- Fairs the step between a vehicle's sloping hood and the equipment box behind it on the right side, so that branches slide past.
- Datum: centreline, front axle, deck top; right / rearward / up, in mm.
- Hood side, welded aluminium: its face is at 504 right where it is 7.5 up, and at 487 where it is 56 up. The hood's front face leans back, from −22 to −9 rearward over that height.
- The hood's foot flange is 7 up, and reaches 539 right. Its screws at 523/−36 and 523/175 need a key from above.
- Equipment box: front face at 150 rearward, from 548 to 712 right. It lifts off separately, as does the hood.
- Deck edge: 620 right beside the side pod, 637 ahead of it.
- Side pod: starts at 50 rearward; its inner wall is at 622 right, and 33 high.
- Load: branches, and a leaning hand. Rain.
- 40 a year.

The fairing belongs to the hood, since that is the face it closes against, and it must lift away with it. So it is aluminium 5052, 1.9 mm, to be welded to the hood's side, and it touches nothing else.

It has four faces: a flat top 58 mm above the deck, a front that follows the hood's lean, an outer face that slopes from about 602 mm right at the top to just under 620 at the foot, in line with the deck's edge beside the pod and 2 mm short of the pod's wall, and an upright rear. Front, outer face and rear are all folded down from the top, which leaves two short corner seams to weld. The inner side stays open, because the hood covers it. The rear can't stay open too: the box covers it only from 548 mm right outward, which would leave a hole at least 44 mm wide beside the hood.

It runs from the hood's front face to 147 mm rearward. That leaves 3 mm to the box, and both flange screws stand free. The foot stops 0.5 mm above the flange, so water gets out.

The rear face also holds up the top under a leaning hand. Without it, 200 N on the rear outer corner, 115 mm from the hood, ask 23,000 N mm / 94 mm³ = 245 MPa of the top sheet even if all its 156 mm of length shared the load, and 5052 softened by welding yields at about 90, so the corner would sag onto the deck and stay bent. The rear face reaches down to the foot, and is welded to the hood's side; 48 mm deep, it brings the stress down to 23,000 N mm / 730 mm³ = 32 MPa.

The part in CadQuery (millimetres):

```python
"""Right wing, at negative x: x to the left, y rearward, z up from the ground; the deck's top is at z = 897."""

import math
import cadquery as cq

Z = cq.Vector(0, 0, 1)
T_SKIN = 1.9
T_HULL = 3.04
FOAM_GAP = 4
DECK = 897
HOOD_FOOT = DECK + FOAM_GAP + T_HULL
HOOD_LINE = [(-20, HOOD_FOOT), (41, 1141), (151, 1194), (1500, 1194), (1835, HOOD_FOOT)]
ROOF_X, ROOF_Z, HOOD_LEAN = 398, HOOD_LINE[2][1], 0.36
WING_Z, WING_END = 953, 147


def sides(corners):
    return list(zip(corners, corners[1:] + corners[:1]))


def normal_of(corners):
    return sum((a.cross(b) for a, b in sides(corners)), cq.Vector()).normalized()


def flats_and_folds(facets, out, t, r):
    """A folded sheet is given by the facets of one face; the metal lies on the side 'out' of the first. A facet is bent from the
    first earlier one that shares an edge with it, other shared edges are seams. Gives what stays flat of each facet, and the folds."""
    rings = [[cq.Vector(p) for p in facet] for facet in facets]
    if normal_of(rings[0]).dot(out) < 0:
        rings[0].reverse()
    back, links = [[0] * len(ring) for ring in rings], []
    for child, ring in enumerate(rings):
        shared = [(k, i, a, b) for k in range(child) for i, (a, b) in enumerate(sides(rings[k])) if a in ring and b in ring]
        for n, (parent, i, a, b) in enumerate(shared):
            if (a, b) in sides(ring):
                ring.reverse()
            j, along = ring.index(b), (b - a).normalized()
            up, turned = normal_of(rings[parent]), normal_of(ring)
            angle = math.copysign(math.degrees(up.getAngle(turned)), along.cross(turned).dot(up))
            back[parent][i] = back[child][j] = 0.2 if n else (r + t * (angle > 0)) * math.tan(math.radians(abs(angle)) / 2)
            if not n:
                links.append((parent, i, child, j, along, angle))
    flats = []
    for ring, steps in zip(rings, back):
        inward = [normal_of(ring).cross(b - a).normalized() for a, b in sides(ring)]
        flats.append([])
        for k, corner in enumerate(ring):
            u, v, c = inward[k - 1], inward[k], inward[k - 1].dot(inward[k])
            shift = u * (steps[k - 1] - c * steps[k]) + v * (steps[k] - c * steps[k - 1])
            flats[-1].append(corner + shift * (1 / (1 - c * c)))
    return flats, [(p, sides(flats[p])[i], sides(flats[c])[j][::-1], along, angle) for p, i, c, j, along, angle in links]


def fold_up(facets, out, t=T_SKIN, r=2):
    """Gives the folded sheet: its flats, and a round bend between each two."""
    flats, folds = flats_and_folds(facets, out, t, r)
    solids = [cq.Solid.extrudeLinear(cq.Wire.makePolygon(flat, close=True), [], normal_of(flat) * t) for flat in flats]
    for parent, start, end, along, angle in folds:
        up = normal_of(flats[parent])
        pivot = start[0] + up * (r + t if angle > 0 else -r)
        axis_end = pivot + along * -math.copysign(1, angle)
        slips = [along * (q - p).dot(along) for p, q in zip(start, end)]
        sections = []
        for k in range(7):
            a, b = (p + slip * (k / 6) for p, slip in zip(start, slips))
            section = cq.Wire.makePolygon([a, b, b + up * t, a + up * t], close=True)
            sections.append(section.rotate(pivot, axis_end, abs(angle) * k / 6))
        solids.append(cq.Solid.makeLoft(sections))
    return cq.Workplane(obj=solids[0].fuse(*solids[1:], tol=1e-4))


def hood_x(z):
    return ROOF_X + HOOD_LEAN * (ROOF_Z - z)


def hood_y(z):
    """The inner face of the hood's front sheet at that height."""
    (y0, z0), (y1, z1) = HOOD_LINE[:2]
    return y0 + (y1 - y0) * (z - z0) / (z1 - z0)


def beside_hood(z):
    return hood_x(z) + T_SKIN * math.hypot(1, HOOD_LEAN)


WING_FOOT = HOOD_FOOT + 0.5
WING_CORNERS = [(beside_hood(WING_Z), hood_y(WING_Z), WING_Z), (600, hood_y(WING_Z), WING_Z), (618, hood_y(WING_FOOT), WING_FOOT)]
# the inside of the rear face, which holds up the top under a leaning hand
WING_BACK = [(x, WING_END - T_SKIN, z) for x, z in ((beside_hood(WING_Z), WING_Z), (600, WING_Z), (618, WING_FOOT), (beside_hood(WING_FOOT), WING_FOOT))]
WING = [[*WING_CORNERS[:2], WING_BACK[1], WING_BACK[0]],
        [*WING_CORNERS, (beside_hood(WING_FOOT), hood_y(WING_FOOT), WING_FOOT)],
        [*WING_CORNERS[1:], WING_BACK[2], WING_BACK[1]],
        WING_BACK]


def make_left_wing():
    return fold_up(WING, Z)


result = make_left_wing().mirror("YZ")
```
